Please design the holder for the water inlet of a hull-blasting crawler. The inlet is a straight bulkhead coupling with an M20 x 1.5 shank, 24 mm long behind its hexagon. Its hexagon and its 9 mm high nut are both 27 across flats, and they clamp your part between them. The coupling's axis is the datum: it runs level, fore and aft. The underside of a 40 mm wide steel rail with 6 mm corner radii lies 26 mm above it, centred over it, and your part is welded there. A separate anchor takes the drag of the pump's hose, so the worst load is a fitter's spanner: 300 N at 250 mm, or 75 N m about the coupling's axis. It hangs in salt spray and grit. We build 30 machines a year with one each.

A flat plate across the coupling's axis does the whole job: 10 mm S235, laser-cut, welded along its top edge and painted with the chassis.

It is 40 mm wide, like the rail, but only 28 mm of its edge lies on the rail's flat between the rounded corners. The spanner acts in the plane of the plate, where that length has a modulus of 10 × 28² / 6 = 1,307 mm³. When it hangs straight down, its 300 N pull sideways 250 + 26 = 276 mm below the weld, which makes 82.8 N m there. That gives 63 MPa, well under the 235 MPa at which S235 yields.

The 20.5 mm hole passes the M20 shank. Around it, 40 mm of width seats the 27 mm hexagon, about 31 over its corners. With a 10 mm plate and a 9 mm nut, 5 mm of the shank still stands out. The plate ends 20 mm below the axis, with both lower corners rounded to 12 mm.

The part in FreeCAD (millimetres):

```python
"""Inlet bracket, drawn flat: the coupling's axis is z, and y points up to the rail."""

import FreeCAD as App
import Part
from FreeCAD import Vector

FRAME_TOP = 194
TUBE = 40
LUG_T = 10
INLET_Z = 168
INLET_D = 20

half, top = TUBE / 2, FRAME_TOP - INLET_Z

plate = Part.makeBox(TUBE, half + top, LUG_T, Vector(-half, -half, 0))
corners = [
    e for e in plate.Edges
    if abs(e.CenterOfMass.y + half) < 0.01 and abs(e.CenterOfMass.z - LUG_T / 2) < 0.01
]
plate = plate.makeFillet(12, corners)

result = plate.cut(Part.makeCylinder((INLET_D + 0.5) / 2, LUG_T))
Part.show(result)
```
